Each half of a drone's wing is a hollowed foam body, open below. This part closes it, and four are needed a year, for left and right wings. x runs aft from the leading edge, y outward from the drone's middle.

1. The body's underside is flat from x 7 to 130.4 and from y 0.3 to 500. Behind x 74 the wing only begins at y 85.
2. The space for it is 1 mm high.
3. Spars 1.5 mm wide stand 1 mm out of the body's underside, flush with this part's outer face, at x 29.5 and 68.5, out to y 420.
4. A connector's beams, 5.2 mm wide, fill the same lines out to y 24, with a middle piece 4.8 mm to each side between them.
5. A servo with its arm, at x 32.7 to 65.8 and y 209.5 to 229.4, must stay reachable. Its lead, with three cores, comes out at x 52, y 205.
6. Foam, if used, is the shop's board of 150 kg/m³. Keep it light.

A flat sheet is enough, as the underside has no curve behind x 7. I cut it by laser from the same foam as the body, 1 mm thick, so the two glue well and the sheet weighs only about 0.15 g per 1,000 mm².

It has no top or bottom. The same cut serves the right wing and, turned over, the left one, so there is one drawing for all four.

The spars pass through slits 1.6 mm wide, and the connector through an opening with 0.3 mm of room all round. From each spar's end a cut 0.5 mm wide runs on to y 496.

Under the servo a window of 34.2 x 23 mm stays open for a separate hatch. A slot 4 mm wide runs on from it and lets the lead out. The inner corner of the leg's notch is rounded to 3.2 mm, so that it doesn't start a tear.

The part in build123d (millimetres):

```python
"""Wing skin."""

from build123d import *

GLUE = 0.1
TUBE = 6
CLAMP_WALL = 1.8
CLAMP_HALF = TUBE / 2 + CLAMP_WALL
HALF_SPAN = 500
SKIN_T, SKIN_FRONT, CORE_R = 1, 7, 3.2
ROOT_GAP, NOTCH_X, NOTCH_Y = 0.3, 74, 85  # the notch lets both ankles through
HINGE_X = 131
HINGE_GAP = 1.2
SPARS_X = (29.5, 68.5)
SPAR_T = 1.5
SPAR_Y = (1.5, 420)
SEAM_W, SEAM_END = 0.5, 496  # each spar's slit runs on to 4 mm short of the tip, where the strips hang together
BEAM_W = 5.2
BEAM_Y = 24
BED_PLAY = 0.6
SERVO_LEAD = (52, 205)
HATCH_X = (32, 66.2)
HATCH_Y = (208, 231)
CUT = Mode.SUBTRACT


def about(middle, size):
    return middle - size / 2, middle + size / 2


def patch(x, y, mode=Mode.ADD):
    """A rectangle between two limits on each axis."""
    with Locations((sum(x) / 2, sum(y) / 2)):
        Rectangle(abs(x[1] - x[0]), abs(y[1] - y[0]), mode=mode)


def connector_face(play=0):
    with BuildSketch() as face:
        patch(SPARS_X, about(0, 2 * CLAMP_HALF + play))
        with Locations(*[(x, 0) for x in SPARS_X]):
            RectangleRounded(BEAM_W + play, 2 * BEAM_Y + play, 1.6)
    return face.sketch


HINGE_FRONT = HINGE_X - HINGE_GAP / 2


def wing_plan():
    """The wing's outline from above, without the aileron and with the notch at the root."""
    with BuildSketch() as plan:
        Polygon((-1, ROOT_GAP), (NOTCH_X, ROOT_GAP), (NOTCH_X, NOTCH_Y), (HINGE_FRONT, NOTCH_Y), (HINGE_FRONT, HALF_SPAN), (-1, HALF_SPAN), align=None)
        fillet(plan.vertices().sort_by_distance((NOTCH_X, NOTCH_Y))[0], CORE_R)
    return plan.sketch


def spar_slits():
    with BuildSketch() as slits:
        with Locations(*[(x, SPAR_Y[1] / 2) for x in SPARS_X]):
            SlotCenterToCenter(SPAR_Y[1], SPAR_T + GLUE, rotation=90)
    return slits.sketch


with BuildPart() as skin:
    with BuildSketch():
        add(wing_plan())
        patch((-2, SKIN_FRONT), (0, HALF_SPAN), CUT)
        add(spar_slits(), mode=CUT)
        for x in SPARS_X:
            patch(about(x, SEAM_W), (SPAR_Y[1], SEAM_END), CUT)
        add(connector_face(BED_PLAY), mode=CUT)
        patch(HATCH_X, HATCH_Y, CUT)
        with Locations(SERVO_LEAD):
            SlotOverall(8, 4, rotation=90, mode=CUT)
    extrude(amount=SKIN_T / 2, both=True)

result = skin.part
```
